Rear half of a hand-keyed collet chuck, 125 mm across; 3,000 a year. Heights are from the mounting face, angles from the first pinion.
- Back plate: 95 mm spigot in a recess 4.5 deep; three M8 bolts on a 108 circle, from 30°.
- Front half: joint at 21.5; 94 mm centring bore, 7 deep. On the same circle, three M6 × 25 socket screws enter from behind, from 90°, and a 6 × 30 dowel at 240°.
- Two pinions, axes in the joint, measured outward from the chuck's axis: 5.96 pilot from 17, 10 mm shoulder from 23.6, teeth up to 24.7 across from 28, 24.96 head from 44.
- Their M6 stop pins enter from behind at (55, −11) and opposite: 4.8 collar seated at 10.5, 3.4 shank beyond.
- Ring gear: 46 mm hub, back face at 27.6, pushing rearward when the collet is freed.
- 27 mm bar passes through; the collet's 31.45 tail enters at the front.
- Grease is stored near the gears.

The ring's push and the pinions' pilots both need a hub close round the bar, while the grease needs room outside it. A forging in 42CrMo4 gives both at once: a pocket 47 to 84 mm across, open to the front, with 7° of draft and 4 mm corner radii. It is then turned, drilled, quenched and tempered, and ground.

The hub ends at 27.5, which leaves the ring 0.1 mm of float. Its bore is 33 mm, clear of the collet's tail. The spigot is 94.02 mm, a mallet fit, with an undercut at its root for the grinding wheel; the recess has one too.

Half of each 25 mm pinion bore lies in this piece, so the bores are ground with the halves joined. The M6 heads sink 6.3 mm, which leaves 15.2 mm of steel under them and 9.8 mm of screw for the front half. The stop pin's seat keeps 1.4 mm of wall to the pinion bore. Three blind holes, 12 mm deep, take the driving pins of the grinding fixture.

The part in CadQuery (millimetres):

```python
"""Rear body."""

import cadquery as cq
import math

BODY_D = 125
SEAM = 21.5  # the chuck's halves meet in the plane of the pinions' axes; ground over, the joint is a hairline
EDGE = 0.7
BREAK = 0.4
RECESS_D, RECESS_DEPTH = 95, 4.5  # plain chuck 125, DIN 6350
BOLT_CIRCLE, BOLTS = 108, 3  # the same standard, for M8
PAD_D, RELIEF_D, RELIEF, UNDERCUT_W = 83.5, 94.5, 0.5, 1.5
REAR_BORE = 33
SPIGOT_D, SPIGOT_TIGHT, SPIGOT_UNDERCUT_W, HUB_END = 94, 0.02, 1.7, 27.5  # a mallet fit
POCKET_D, HUB_D, POCKET_FLOOR, POCKET_R, POCKET_DRAFT = 84, 47, 12, 4, 7  # forged grease pocket
BOLT_ANGLE = 30
BOLT_HOLE = 9
SCREW_ANGLE = 90
SCREW_CBORE = 10.5
SCREW_SINK = 6.3
SCREW_HOLE = 6.6
FIXTURE_ANGLE, FIXTURE_D, FIXTURE_CSK = 18, 6.5, 7.7
FIXTURE_DEPTH = 12  # for the driving pins of the grinding fixture
DOWEL_ANGLE = 240
DOWEL_D = 6
DOWEL_CSK = 7.7
DRILL_POINT = 118
PRESS = 0.02  # the dowel's seat is this much under
TOE = 28
PINION_BORE = 25
PILOT_BORE = 6
MOUTH_EDGE = 0.7
HUB_FLAT = 23
HUB_FLAT_D = 14
RETAINER_X = 55
RETAINER_Y = -11
RETAINER_D = 6
RETAINER_PITCH = 1
RETAINER_CSK = 7.3
RETAINER_HOLE = 3.5
RETAINER_SEAT = 10.5
RETAINER_TAPPED = 9


def on_circle(angle, count=BOLTS):
    angles = [math.radians(angle + i * 360 / count) for i in range(count)]
    return [(BOLT_CIRCLE / 2 * math.cos(a), BOLT_CIRCLE / 2 * math.sin(a)) for a in angles]


BOLT_XY, SCREW_XY, FIXTURE_XY = on_circle(BOLT_ANGLE), on_circle(SCREW_ANGLE), on_circle(FIXTURE_ANGLE)
DOWEL_XY = on_circle(DOWEL_ANGLE, 1)
RETAINER_XY = [(RETAINER_X, RETAINER_Y), (-RETAINER_X, -RETAINER_Y)]
PINION_AXES = [cq.Plane(origin=(0, 0, SEAM), xDir=(0, 0, 1), normal=(side, 0, 0)) for side in (1, -1)]
REAR = cq.Plane(origin=(0, 0, 0), xDir=(1, 0, 0), normal=(0, 0, -1))


def from_rear(body, places):
    """Places on a face that looks to the rear."""
    return body.copyWorkplane(cq.Workplane(REAR)).pushPoints([(x, -y) for x, y in places])


def point_length(d):
    return d / 2 / math.tan(math.radians(DRILL_POINT / 2))


def at_pinion_mouth(edge):
    """Whether the edge is one where a pinion bore meets the rim."""
    p = edge.positionAt(0.5)
    return (abs(math.hypot(p.x, p.y) - BODY_D / 2) < 0.01
            and abs(math.hypot(p.y, p.z - SEAM) - PINION_BORE / 2) < 0.01)


rim, recess, bore, spigot = BODY_D / 2, RECESS_D / 2, REAR_BORE / 2, (SPIGOT_D + SPIGOT_TIGHT) / 2
floor = RECESS_DEPTH + RELIEF
draft = (HUB_END - POCKET_FLOOR) * math.tan(math.radians(POCKET_DRAFT))

body = (
    cq.Workplane("XZ")
    .polyline([
        (bore, RECESS_DEPTH + BREAK), (bore + BREAK, RECESS_DEPTH),
        (PAD_D / 2, RECESS_DEPTH), (PAD_D / 2 + RELIEF, floor),
        (RELIEF_D / 2, floor), (RELIEF_D / 2, RECESS_DEPTH),
        # Grinding undercut at recess
        (recess + RELIEF, RECESS_DEPTH), (recess + RELIEF, RECESS_DEPTH - UNDERCUT_W),
        (recess, RECESS_DEPTH - UNDERCUT_W),
        (recess, EDGE), (recess + EDGE, 0), (rim - EDGE, 0), (rim, EDGE), (rim, SEAM),
        # Grinding undercut at spigot
        (spigot - RELIEF, SEAM), (spigot - RELIEF, SEAM + SPIGOT_UNDERCUT_W),
        (spigot, SEAM + SPIGOT_UNDERCUT_W),
        (spigot, HUB_END - BREAK), (spigot - BREAK, HUB_END),
        (bore + BREAK, HUB_END), (bore, HUB_END - BREAK),
    ])
    .close()
    .revolve(360, (0, 0, 0), (0, 1, 0))
)
pocket = (
    cq.Workplane("XZ")
    .polyline([
        (HUB_D / 2 + draft, POCKET_FLOOR), (POCKET_D / 2 - draft, POCKET_FLOOR),
        (POCKET_D / 2, HUB_END), (HUB_D / 2, HUB_END),
    ])
    .close()
    .revolve(360, (0, 0, 0), (0, 1, 0))
    .faces("<Z").edges().fillet(POCKET_R)
)
body = body.cut(pocket)

# Pinion seats: half a bore in the rim, a spot face and a pilot bore in the hub
for axis in PINION_AXES:
    for d, start in (PINION_BORE, TOE), (HUB_FLAT_D, HUB_FLAT), (PILOT_BORE, 0):
        body = body.cut(cq.Workplane(axis).workplane(offset=start).circle(d / 2).extrude(rim))
body = body.edges().filter(at_pinion_mouth).chamfer(MOUTH_EDGE)

body = from_rear(body, BOLT_XY).cskHole(BOLT_HOLE, BOLT_HOLE + 2 * BREAK, 90, SEAM)
body = from_rear(body, SCREW_XY).cskHole(SCREW_CBORE, SCREW_CBORE + 2 * BREAK, 90, SCREW_SINK)
body = from_rear(body, SCREW_XY).hole(SCREW_HOLE)

# The room of a drilled and countersunk hole, with the drill's point
fixture_hole = (
    cq.Workplane("XZ")
    .polyline([
        (0, 0), (FIXTURE_CSK / 2, 0), (FIXTURE_D / 2, (FIXTURE_CSK - FIXTURE_D) / 2),
        (FIXTURE_D / 2, FIXTURE_DEPTH), (0, FIXTURE_DEPTH + point_length(FIXTURE_D)),
    ])
    .close()
    .revolve(360, (0, 0, 0), (0, 1, 0))
)
for x, y in FIXTURE_XY:
    body = body.cut(fixture_hole.translate((x, y, 0)))

body = from_rear(body, DOWEL_XY).cskHole(DOWEL_D - PRESS, DOWEL_CSK, 90, SEAM)
body = from_rear(body, RETAINER_XY).cskHole(RETAINER_D, RETAINER_CSK, 90, RETAINER_TAPPED)
body = from_rear(body, RETAINER_XY).cboreHole(RETAINER_HOLE, RETAINER_D - RETAINER_PITCH, RETAINER_SEAT)

result = body
```
